- Keeps a metal door handle clear of the glass, so that fingers can hold it by its edges.
- Sits on toughened glass 5 mm thick, round a hole of 6 mm.
- An M4 × 16 screw passes through it from the far side of the glass, with a 0.8 mm washer under its head. It must reach at least 4 mm into the handle, whose thread is 5.3 mm deep.
- The handle is 30 mm high, and the spacer shouldn't show beyond it.
- Load: the screw's clamping force, and a pull of about 23 N shared by two spacers.
- It must not chip the glass, and must bear xylene vapour.
- 600 a year.

The screw sets the length. Of its 16 mm, glass and washer take 5.8, which leaves 10.2 for spacer and thread. At 6 mm the spacer leaves 4.2 mm of thread: enough to hold, and short of the hole's end. A longer spacer than 6.2 mm would give too little thread.

It touches glass, so I choose acetal, which is much softer than glass and bears xylene. An outside diameter of 14 mm puts a ring nearly 4 mm wide round the 6 mm hole, and stays hidden behind the handle. The 4.5 mm bore clears the screw.

It is turned from rod, parted off and faced, with 0.2 mm chamfers. A plain ring like this needs no mould.

The model, in FreeCAD:

```python
"""Grip spacer."""

import FreeCAD as App
import Part
from FreeCAD import Vector

GRIP_GAP = 6
CLEAR = {3: 3.4, 4: 4.5, 5: 5.5}

outer = 14
bore = CLEAR[4]
length = GRIP_GAP
edge = 0.2

spacer = Part.makeCylinder(outer / 2, length).cut(Part.makeCylinder(bore / 2, length))
rims = [e for e in spacer.Edges if isinstance(e.Curve, Part.Circle)]

result = spacer.makeChamfer(edge, rims)
Part.show(result)
```
